The right-hand rail of a stacker's moving mast guides the fork carriage and itself rides in a fixed outer rail. Sizes run from the truck's middle (x), the mast covers' front (y) and the floor (z), mast down. Carriage rollers, 95.4 in diameter, run at x 211 to 236, y 155, with their centres between z 122 and 2,028. Their side pads reach x 252.5. The carriage's plate fills the space inside x 170, and the outer rail's flanges begin at x 272. Two stubs with 24.95 mm spigots, for rollers in the outer rail, sit at y 120, z 140 and 590. A head plate closes the mast at z 2,080. Bending reaches 5.7 kN m at the upper stub, and each carriage roller presses with about 15.5 kN. Make 300 a year.

A rolled mast channel already has the shape that the rollers need, so the part is sawn to 1,995 and drilled. S355 suits the welding of stubs, ties and head plate.

The channel is 120 deep with walls of 12. That leaves 96 between the flanges, 0.6 more than the roller. Flanges of 90 end at x 175, 5 short of the carriage's plate, and carry the roller over its full width. The web's back at x 265 keeps 7 from the outer rail, and its inner face leaves the pads 0.5 of play.

Bending of the whole rail is modest: 5.7 kN m over about 6.8 million mm⁴, at 60 from the middle, gives 50 MPa at the upper stub's hole. The flanges work harder. A roller's 15.5 kN acts 29.5 from the web's inner face, and a long plate held along one edge then takes about 0.35 N m per metre of its root for each newton: 6 x 0.35 x 15,500 / 12² gives about 226 MPa, against a yield of 355. So the rollers, not the mast's bending, set the flanges' 12. Both holes are 25 and go right through the web, so the stubs can be welded from both sides.

CAD program (OpenSCAD, mm):

```openscad
// Right inner upright.

$fn = 96;

channel_depth = 120;
channel_t = 12;
outer_y = 60;
inner_x = 265;
inner_y = 95;
inner_flange = 90;
inner_low = 85;
mast_top = 2080;
mast_roller_z = [140, 590];
stub_spigot = 25;

eps = 0.1;

// An upright's section, open toward the middle of the mast.
module channel(web_x, face_y, flange) {
    rear = face_y + channel_depth;
    tip = web_x - flange;
    inside = web_x - channel_t;
    polygon([
        [web_x, face_y], [web_x, rear],
        [tip, rear], [tip, rear - channel_t],
        [inside, rear - channel_t], [inside, face_y + channel_t],
        [tip, face_y + channel_t], [tip, face_y]
    ]);
}

difference() {
    translate([0, 0, inner_low])
        linear_extrude(mast_top - inner_low)
            channel(inner_x, inner_y, inner_flange);

    for (z = mast_roller_z)
        translate([inner_x - channel_t - 1, outer_y + channel_depth / 2, z])
            rotate([0, 90, 0])
                cylinder(h = channel_t + 1 + eps, d = stub_spigot);
}
```
